This piece carries everything else in a 29 g quadcopter that may fall 1 m; 100,000 a year. From its centre at ground level (x left, y aft, z up, mm), it holds four 6 x 15 motors upright at (±26.5, ±23.5, 1.7), whose plugs are 1.15 thick, surrounds their 31 mm propellers at z 19 to 23.5, takes three guard posts per rotor, one toward y 0, at radius 18.7, ending at z 19.2, and meets a canopy at z 19, with screws at (±17.2, −4.4) and (±3.9, 26.7). Inside lie a board at z 16, screwed at (0, −10.4) and (0, 9), with 1.2 mm holes for locating pins at (4.7, −23.2) and (−4.9, 20.8) and a green lamp that shows through the floor at (−5.2, −23), and four 3 mm lamps at z 19, looking out from y −32.8, y 33.4 and x ±25, with receivers below; under z 12 a battery slides 3 forward on hooks at (±8, −9) and (±6, 14.8), catch at y −18, contacts at y 18.

The fall asks for a tough plastic, so the frame is PP, injection moulded in one piece with most walls 0.85 mm thick and a 0.95 mm floor. Each motor stands on a ledge in a pod, gripped by six crush ribs that measure 5.76 mm across at their feet. The pod hangs on one deep arm, 3 mm wide, and two struts of 0.9 x 1.0 mm, which leave the air path open. The arm is a channel, open below and 1.3 mm wide, so the motor's plug passes on edge into the tub. A duct of 33.2 mm bore leaves 1.1 mm round the propeller, and lugs 1 mm thick carry the guard posts. The pod bores lean 3° where the mould halves shut on them. The floor has keyholes for the hooks, chamfered 0.5 mm so that they find their way, and arches in the tub's wall let the receivers look out.

The model, in CadQuery:

```python
"""Frame."""

import math
import cadquery as cq

DRAFT = 1
WALL, PLATE = 0.85, 0.95  # frame, PP: upright walls; deck and floor
ROTOR_X, ROTOR_Y = 26.5, 23.5
ARM_ANGLE = 30
STRUT_ANGLES = (ARM_ANGLE + 120, ARM_ANGLE + 240)
POST_ANGLE, POSTS = ARM_ANGLE + 60, 3
POST_ANGLES = [POST_ANGLE + k * 360 / POSTS for k in range(POSTS)]
BORE_R, DUCT_R, BAND_R = 16.6, 17.5, 17.9
DUCT_Z, BAND_Z, DUCT_TOP = 18.1, 21, 22
TAB_TOP_W, TAB_FOOT = 4.2, ((-1.8, 13.6), (1.6, 14.4))  # its slanted foot: along the wall, z
POST_R = 18.7
LUG_D, LUG_Z, LUG_TOP = 2.7, 18.2, 19.2
STRUT_W, STRUT_H, STRUT_POD_Z, STRUT_DUCT_Z = 0.9, 1.0, 13.4, 14.7
ARM_W, CHANNEL_W = 3.0, 1.3  # the channel for the leads is open below
CHANNEL_END_R = 19.6  # it runs on into the tub's floor, so that the motor's plug passes on edge between floor and roof
ARM_POD_Z, ARM_TUB_Z, ARM_DUCT_TOP = 10, 12.35, 17
POD_TOP, POD_R, POD_TAPER, FOOT_HOLE_D = 14.6, 4.65, 1.5, 4
SHUT_OFF = 3  # the lean of faces on which the mould's halves meet: the pods' bores, the notches for the guard posts
WINDOW_W, WINDOW_TOP, WINDOW_CORNER = 2.8, 9, 0.6  # the sill stands back to the pod's bore
RIB_W, RIB_CREST, RIB_SPREAD, RIB_GRIP, RIB_DRAFT = 1.3, 0.55, 36, 0.12, 0.55  # crush ribs
LEAD_NOTCH_Z = 11.8
LEAD_SLOT_W, LEAD_GROOVE_Z = 1.4, 0.7  # the leads leave under the motor, and their plug passes the slot on edge
MOTOR_D = 6
MOTOR_Z = 1.7
SEAM_Z, DECK_Z, FLOOR_Z = 19, 16.05, 12
WING_X, NOSE_Y, TAIL_Y = 25, -32.8, 33.4
TRAY_DRAFT = 3
TRAY = [(3.4, NOSE_Y), (7.3, -29.6), (9.9, -20.5), (19.5, -8), (WING_X, -4.8), (WING_X, 4.8), (19.5, 8),
        (10.4, 18.5), (7.6, 24), (6.7, 27.5), (5.2, 30.9), (3.1, 31.9), (3.1, TAIL_Y)]
TUB_X, TUB_R = 13, 17.4
TUB = [(5, -28), (7.4, -25.5), (TUB_X, -14.5), (TUB_X, 14.5), (5.6, 25)]
VENT_L, VENT_W, VENT_PITCH = 2.6, 1.0, (1.9, 3.6)
VENTS = [(14.6, 3), (16.5, 2), (18.4, 1)]  # x, slots in the row
VENT_Y = 1.2
SEAT_D, SEAT_L, SEAT_BORE_D = 4.4, 3.9, 2.94
SEATS = [(-90, -NOSE_Y), (0, WING_X), (90, TAIL_Y), (180, WING_X)]  # heading, distance of the mouth
EYES = [(-90, -TUB[0][1]), (0, TUB_X), (90, TUB[-1][1]), (180, TUB_X)]  # heading, distance of the wall
EYE_W, EYE_CORNER = 4.2, 1.5
PILOT_D = 1.1
CLEAR_D = 1.7
BOSS_D = 3
CAGE_CLEAR_D = 1.4
WING_SCREW = (17.2, -4.4)
TAIL_SCREW = (3.9, 26.7)
CANOPY_SCREWS = [(side * x, y) for x, y in (WING_SCREW, TAIL_SCREW) for side in (-1, 1)]
BOARD_Z = 16
BOARD_T = 0.8
BOARD_SCREWS = [(0, -10.4), (0, 9)]
BOARD_PINS = [(4.7, -23.2), (-4.9, 20.8)]
PIN_D = 1.0
PIN_POST_D = 2
CONTACT_Y = 18
CONTACT_SIZE = (8, 8.3, 2.8)
CONTACT_HEEL = 1.3
LEAF_ARM = 6.3
STATUS_LAMP_AT, STATUS_WINDOW_D = (-5.2, -23), 1.6
PACK_WALL = 1.0
PACK_PLAY = 0.15
PACK_SLIDE = 3
HOOKS = [(8, -9), (6, 14.8)]  # the pairs differ in width, so the pack goes on one way only; the rear pair stands beside the contacts
HOOK_L, HOOK_LIP, HOOK_CHAMFER = 2.4, 1.1, 0.5
LATCH_Y = -18
LATCH_BARB_W = 4
LATCH_BARB_L = 1.8


def tan(degrees):
    return math.tan(math.radians(degrees))


def both_sides(half):
    """A symmetric outline from its +x half."""
    return half + [(-x, y) for x, y in reversed(half)]


def turned(shape, angle):
    """A shape turned about the z axis."""
    return shape.rotate((0, 0, 0), (0, 0, 1), angle)


def in_four_corners(shape):
    """A shape drawn about the front right rotor's axis, at all four rotors."""
    one = shape.translate((-ROTOR_X, -ROTOR_Y, 0))
    other = one.mirror("YZ")
    return cq.Workplane().add(one).add(other).add(one.mirror("XZ")).add(other.mirror("XZ"))


def facing(heading, distance, z=0):
    """An upright plane that looks outward along a heading, at a distance from the z axis; its y is up."""
    c, s = math.cos(math.radians(heading)), math.sin(math.radians(heading))
    return cq.Plane((distance * c, distance * s, z), (-s, c, 0), (c, s, 0))


def cone(radius, at, lean, z0, z1):
    """From z0 to z1, with that radius at height at; a positive lean widens it upward."""
    return cq.Workplane(obj=cq.Solid.makeCone(
        radius + (z0 - at) * tan(lean), radius + (z1 - at) * tan(lean), z1 - z0, cq.Vector(0, 0, z0)))


def outset(points, amount):
    """A counterclockwise outline moved outward, its corners kept sharp."""
    normals = []
    for i, (x, y) in enumerate(points):
        dx, dy = x - points[i - 1][0], y - points[i - 1][1]
        length = math.hypot(dx, dy)
        normals.append((dy / length, -dx / length))
    moved = []
    for i, (x, y) in enumerate(points):
        (ax, ay), (bx, by) = normals[i], normals[(i + 1) % len(points)]
        shift = amount / (1 + ax * bx + ay * by)
        moved.append((x + shift * (ax + bx), y + shift * (ay + by)))
    return moved


def prism(half, at, lean, z0, z1, inset=0, corner=1.0):
    """A symmetric outline with round corners, true at height at, drafted like cone()."""
    low, high = [
        [cq.Vector(x, y, z) for x, y in outset(both_sides(half), (z - at) * tan(lean) - inset)]
        for z in (z0, z1)
    ]
    sides = [[low[i - 1], low[i], high[i], high[i - 1]] for i in range(len(low))]
    faces = [cq.Face.makeFromWires(cq.Wire.makePolygon(ring, close=True)) for ring in [low, high] + sides]
    body = cq.Solid.makeSolid(cq.Shell.makeShell(faces))
    return cq.Workplane(obj=body).edges("not #Z").fillet(corner)


def wedge(length, width, z0, z1, lean, start=0):
    """A bar along +x from start, width wide at z0, whose sides lean out."""
    return (
        cq.Workplane("YZ", origin=(start, 0, 0))
        .polyline(both_sides([(width / 2, z0), (width / 2 + (z1 - z0) * tan(lean), z1)]))
        .close()
        .extrude(length)
    )


def ruled_loft(sections):
    """A straight-sided loft through outlines given by their corners."""
    wires = [cq.Wire.makePolygon([cq.Vector(*p) for p in points], close=True) for points in sections]
    return cq.Workplane(obj=cq.Solid.makeLoft(wires, True))


def strut_z(radius):
    """The height of the struts' middle, which rises from the pod to the duct."""
    return STRUT_POD_Z + (STRUT_DUCT_Z - STRUT_POD_Z) * (radius - POD_R) / (BORE_R - POD_R)


def arm_top(radius):
    return POD_TOP + (ARM_DUCT_TOP - POD_TOP) * (radius - POD_R) / (BORE_R - POD_R)


def duct_bore(z0=FLOOR_Z - 1, z1=DUCT_TOP + 1):
    return cone(BORE_R, DUCT_Z, DRAFT, z0, z1)


def pod_bore(z0=-1):
    return cone(POD_R - WALL, POD_TOP, SHUT_OFF, z0, POD_TOP + 1)


def lead_channel():
    """The room for the motor's leads under the arm, from the pod into the tub."""
    sections = []
    for radius in (POD_R, CHANNEL_END_R):
        roof = arm_top(radius) - WALL
        half = [(CHANNEL_W / 2 + (roof - ARM_POD_Z + 1) * tan(DRAFT), ARM_POD_Z - 1), (CHANNEL_W / 2, roof)]
        sections.append([(radius, y, z) for y, z in both_sides(half)])
    return turned(ruled_loft(sections), ARM_ANGLE)


def lead_notch():
    return turned(wedge(2, CHANNEL_W + 0.1, LEAD_NOTCH_Z, POD_TOP + 1, DRAFT, POD_R - 1.5), ARM_ANGLE)


def post_notch(z0=LUG_TOP):
    """The gap in the duct's band in which a cage's post stands."""
    return wedge(3, LUG_D + 0.1, z0, DUCT_TOP + 1, SHUT_OFF, DUCT_R - 0.02)


def pod_windows():
    """Three windows, open down to the foot, through which the can shows, and the slot for the leads under the arm."""
    windows = []
    for width, angle in [(LEAD_SLOT_W, ARM_ANGLE), *[(WINDOW_W, angle) for angle in POST_ANGLES]]:
        window = (
            wedge(4, width + 0.3, -1, WINDOW_TOP, -DRAFT, 2)
            .edges("|X").edges(">Z").fillet(WINDOW_CORNER)
            .cut(pod_bore(-2))
        )
        windows.append(turned(window, angle))
    return windows


def pod_rib(z0, z1):
    """A crush rib: its sloping top leads the can in, and its narrow crest grips it from there down."""
    sections = []
    for z, lead_in in ((z0, 0), (z1 - 0.8, 0), (z1, 0.4)):
        drafted = (z - z0) * tan(RIB_DRAFT)
        crest, back = MOTOR_D / 2 - RIB_GRIP + drafted + lead_in, POD_R - WALL / 2 - (POD_TOP - z) * tan(POD_TAPER)
        half = [(crest, RIB_CREST / 2 - drafted), (back, RIB_W / 2 - drafted)]
        sections.append([(x, -y, z) for x, y in half] + [(x, y, z) for x, y in reversed(half)])
    return ruled_loft(sections)


def make_pod():
    foot_r = POD_R - (POD_TOP - 1) * tan(POD_TAPER)
    pod = (
        cq.Workplane("XZ")
        .polyline([(FOOT_HOLE_D / 2, 0), (foot_r, 0), (POD_R, POD_TOP - 1), (POD_R, POD_TOP),
                   (FOOT_HOLE_D / 2 + POD_TOP * tan(2 * DRAFT), POD_TOP)])
        .close()
        .revolve(360, (0, 0), (0, 1))
        .faces("<Z").edges(cq.selectors.RadiusNthSelector(-1)).fillet(0.6)
        .cut(pod_bore(MOTOR_Z))
    )
    for window in pod_windows():
        pod = pod.cut(window)
    pod = pod.cut(turned(wedge(POD_R, LEAD_SLOT_W, LEAD_GROOVE_Z, MOTOR_Z + 0.1, DRAFT), ARM_ANGLE))
    rib = pod_rib(MOTOR_Z, POD_TOP - 0.3)
    for spread in (-RIB_SPREAD, RIB_SPREAD):
        for angle in POST_ANGLES:
            pod = pod.union(turned(rib, angle + spread))
    return pod


def make_rotor_bay():
    """A duct with its lugs and tabs, the struts, the arm and the motor pod."""
    hanging = cq.Workplane(origin=(0, 0, DUCT_Z)).circle(BAND_R + 1).extrude(DUCT_TOP - DUCT_Z)
    tab = (
        cq.Workplane("YZ", origin=(BORE_R - 1, 0, 0))
        .polyline([(-TAB_TOP_W, DUCT_Z), (-TAB_TOP_W / 2, DUCT_Z), *TAB_FOOT, (TAB_TOP_W / 2, DUCT_Z),
                   (TAB_TOP_W, DUCT_Z), (TAB_TOP_W, DUCT_Z + 1), (-TAB_TOP_W, DUCT_Z + 1)])
        .close()
        .extrude(3)
    )
    tab = tab.edges("|X").filter(lambda e: e.Center().z < DUCT_Z - 1).fillet(0.5)
    tab = (
        tab.edges("|X")
        .filter(lambda e: e.Center().z > DUCT_Z - 1 and abs(e.Center().y) < 0.75 * TAB_TOP_W)
        .fillet(1.2)
    )
    for angle in STRUT_ANGLES:
        hanging = hanging.union(turned(tab, angle))

    bay = (
        cq.Workplane("XZ")
        .polyline([(0, FLOOR_Z), (DUCT_R - (BAND_Z - FLOOR_Z) * tan(DRAFT), FLOOR_Z), (DUCT_R, BAND_Z - 0.5),
                   (BAND_R, BAND_Z), (BAND_R, DUCT_TOP), (0, DUCT_TOP)])
        .close()
        .revolve(360, (0, 0), (0, 1))
        .cut(duct_bore())
        .intersect(hanging)
    )
    for angle in POST_ANGLES:
        bay = bay.cut(turned(post_notch(), angle))

    lug_plane = cq.Workplane(origin=(0, 0, LUG_Z))
    lug_h, web_l = LUG_TOP - LUG_Z, POST_R - BORE_R - 0.4
    bay = (
        bay
        .union(lug_plane.polarArray(POST_R, POST_ANGLE, 360, POSTS).circle(LUG_D / 2).extrude(lug_h))
        .union(lug_plane.polarArray(POST_R - web_l / 2, POST_ANGLE, 360, POSTS).rect(web_l, LUG_D - 0.7).extrude(lug_h))
        .cut(lug_plane.polarArray(POST_R, POST_ANGLE, 360, POSTS).circle(CAGE_CLEAR_D / 2).extrude(lug_h))
        .union(make_pod())
    )

    inner, outer = POD_R - 0.4, BORE_R + 0.4
    strut = (
        cq.Workplane("XZ")
        .polyline([(inner, strut_z(inner) - STRUT_H / 2), (outer, strut_z(outer) - STRUT_H / 2),
                   (outer, strut_z(outer) + STRUT_H / 2), (inner, strut_z(inner) + STRUT_H / 2)])
        .close()
        .extrude(STRUT_W / 2, both=True)
    )
    for angle in STRUT_ANGLES:
        bay = bay.union(turned(strut, angle))

    sections = []
    for radius, z in ((POD_R - 0.6, ARM_POD_Z), (TUB_R + 0.4, ARM_TUB_Z)):
        waist = strut_z(radius) - 0.2
        half = [(ARM_W / 2 - (waist - z) * tan(DRAFT), z), (ARM_W / 2, waist), (ARM_W / 2, arm_top(radius))]
        sections.append([(radius, y, height) for y, height in both_sides(half)])
    return bay.union(turned(ruled_loft(sections), ARM_ANGLE)).cut(lead_notch())


def tray_outside(z0=DECK_Z, z1=SEAM_Z):
    return prism(TRAY, SEAM_Z, TRAY_DRAFT, z0, z1, corner=0.6)


def tub_room(z0=FLOOR_Z + PLATE):
    return prism(TUB, DECK_Z, DRAFT, z0, SEAM_Z, WALL).cut(
        in_four_corners(cone(TUB_R + WALL, DECK_Z, -DRAFT, FLOOR_Z, DUCT_TOP)))


def seat_plane(heading, mouth):
    """At the mouth of an emitter's seat, with z pointing out of the aircraft and y up."""
    return facing(heading, mouth, SEAM_Z)


def emitter_seat(heading, mouth):
    """A tube on a plinth; the lamp's flange stops on its inner end."""
    foot = DECK_Z + WALL / 2 - SEAM_Z
    seat = (
        cq.Workplane(seat_plane(0, mouth))
        .workplane(offset=-0.2)
        .moveTo(-SEAT_D / 2 - 0.07, foot)
        .lineTo(SEAT_D / 2 + 0.07, foot)
        .lineTo(SEAT_D / 2, 0)
        .threePointArc((0, SEAT_D / 2), (-SEAT_D / 2, 0))
        .close()
        .extrude(-SEAT_L)
    )
    low, high = DECK_Z, SEAM_Z + SEAT_D
    inner_end = [(mouth - SEAT_L + (z - DECK_Z - PLATE) * tan(DRAFT), z) for z in (high, low)]
    side_view = (
        cq.Workplane("XZ")
        .polyline([(mouth, low), (mouth, high), *inner_end])
        .close()
        .extrude(SEAT_D, both=True)
    )
    return turned(seat.intersect(side_view), heading)


def eye_window(heading, wall):
    """An arch in the tub's wall, open below, through which a receiver looks out."""
    window = (
        cq.Workplane("YZ", origin=(wall + 0.2, 0, 0))
        .polyline(both_sides([(EYE_W / 2 + 0.25, FLOOR_Z - 1), (EYE_W / 2, DECK_Z)]))
        .close()
        .extrude(-WALL - 0.4)
        .edges("|X").edges(">Z").fillet(EYE_CORNER)
    )
    return turned(window, heading)


def hook_places():
    return [(side, x, y) for side in (-1, 1) for x, y in HOOKS]


def make_frame():
    tub = prism(TUB, DECK_Z, DRAFT, FLOOR_Z, DECK_Z + WALL / 2).cut(
        in_four_corners(cone(TUB_R, DECK_Z, -DRAFT, FLOOR_Z - 1, DUCT_TOP)))
    duct_backs = tray_outside(DECK_Z, DUCT_TOP + 1).intersect(
        in_four_corners(cone(BAND_R + 0.04, DUCT_TOP, -DRAFT, DECK_Z + WALL / 2, DUCT_TOP)))
    frame = (
        tray_outside()
        .cut(prism(TRAY, SEAM_Z, TRAY_DRAFT, DECK_Z + PLATE, SEAM_Z + 1, WALL + 0.1, 0.4))
        .union(duct_backs)
        .cut(in_four_corners(duct_bore()))
        .union(tub)
        .union(in_four_corners(make_rotor_bay()))
        .cut(tub_room())
        .cut(in_four_corners(lead_channel()))
    )

    # Seats of the four emitters
    for heading, mouth in SEATS:
        bore = (
            cq.Workplane(seat_plane(heading, mouth))
            .workplane(offset=1)
            .circle(SEAT_BORE_D / 2)
            .extrude(-SEAT_L - 1)
        )
        frame = frame.union(emitter_seat(heading, mouth)).cut(bore)

    # Bosses and pins for the flight board
    boss = cone(BOSS_D / 2, BOARD_Z, -DRAFT, FLOOR_Z + WALL / 2, BOARD_Z)
    pilot = cq.Workplane(obj=cq.Solid.makeCone(
        PILOT_D / 2 - 0.04, PILOT_D / 2 + 0.02, BOARD_Z - FLOOR_Z, cq.Vector(0, 0, FLOOR_Z)))
    for x, y in BOARD_SCREWS:
        frame = frame.union(boss.translate((x, y, 0))).cut(pilot.translate((x, y, 0)))
    pin_post = cone(PIN_POST_D / 2, BOARD_Z, -DRAFT, FLOOR_Z + WALL / 2, BOARD_Z)
    pin = cq.Workplane(obj=cq.Solid.makeCone(
        PIN_D / 2, PIN_D / 2 - 0.1, BOARD_T + 0.4, cq.Vector(0, 0, BOARD_Z)))
    for x, y in BOARD_PINS:
        frame = frame.union(pin_post.translate((x, y, 0))).union(pin.translate((x, y, 0)))

    # The floor: keyholes and catch for the pack, windows for the contacts and the green lamp
    keyholes = [(side * (x + (PACK_WALL + HOOK_LIP) / 2), y + PACK_SLIDE) for side, x, y in hook_places()]
    keyhole_w, keyhole_l = PACK_WALL + HOOK_LIP + 2 * PACK_PLAY, HOOK_L + 2 * PACK_PLAY
    slides = [(side * (x + PACK_WALL / 2), y + PACK_SLIDE / 2) for side, x, y in hook_places()]
    floor = cq.Workplane(origin=(0, 0, FLOOR_Z))
    contact_window = (
        cq.Workplane(origin=(0, CONTACT_Y + CONTACT_HEEL + 0.3 - LEAF_ARM / 2, FLOOR_Z))
        .box(CONTACT_SIZE[0], LEAF_ARM, PLATE, centered=(True, True, False))
        .edges("|Z").fillet(0.5)
    )
    latch_l = LATCH_BARB_L + 0.6
    frame = (
        frame
        .cut(floor.pushPoints(slides).rect(PACK_WALL + 2 * PACK_PLAY, keyhole_l + PACK_SLIDE).extrude(PLATE))
        .cut(floor.pushPoints(keyholes).rect(keyhole_w, keyhole_l).extrude(PLATE))
        .cut(contact_window)
        .cut(floor.pushPoints([STATUS_LAMP_AT]).circle(STATUS_WINDOW_D / 2).extrude(PLATE))
        .cut(floor.pushPoints([(0, LATCH_Y + 2 * PACK_PLAY - latch_l / 2)])
             .rect(LATCH_BARB_W + 0.6, latch_l).extrude(PLATE))
        .cut(floor.pushPoints(keyholes)
             .rect(keyhole_w + 2 * HOOK_CHAMFER, keyhole_l + 2 * HOOK_CHAMFER)
             .extrude(HOOK_CHAMFER, taper=45))
    )
    for eye in EYES:
        frame = frame.cut(eye_window(*eye))

    # The deck: vents and the holes of the canopy's screws
    deck = cq.Workplane(origin=(0, 0, DECK_Z))
    vents = [
        (side * x, VENT_Y + (k - (count - 1) / 2) * VENT_PITCH[1])
        for x, count in VENTS for side in (-1, 1) for k in range(count)
    ]
    return (
        frame
        .cut(deck.pushPoints(CANOPY_SCREWS).circle(CLEAR_D / 2).extrude(PLATE))
        .cut(deck.pushPoints(vents).slot2D(VENT_L, VENT_W, 90).extrude(PLATE))
    )


result = make_frame()
```
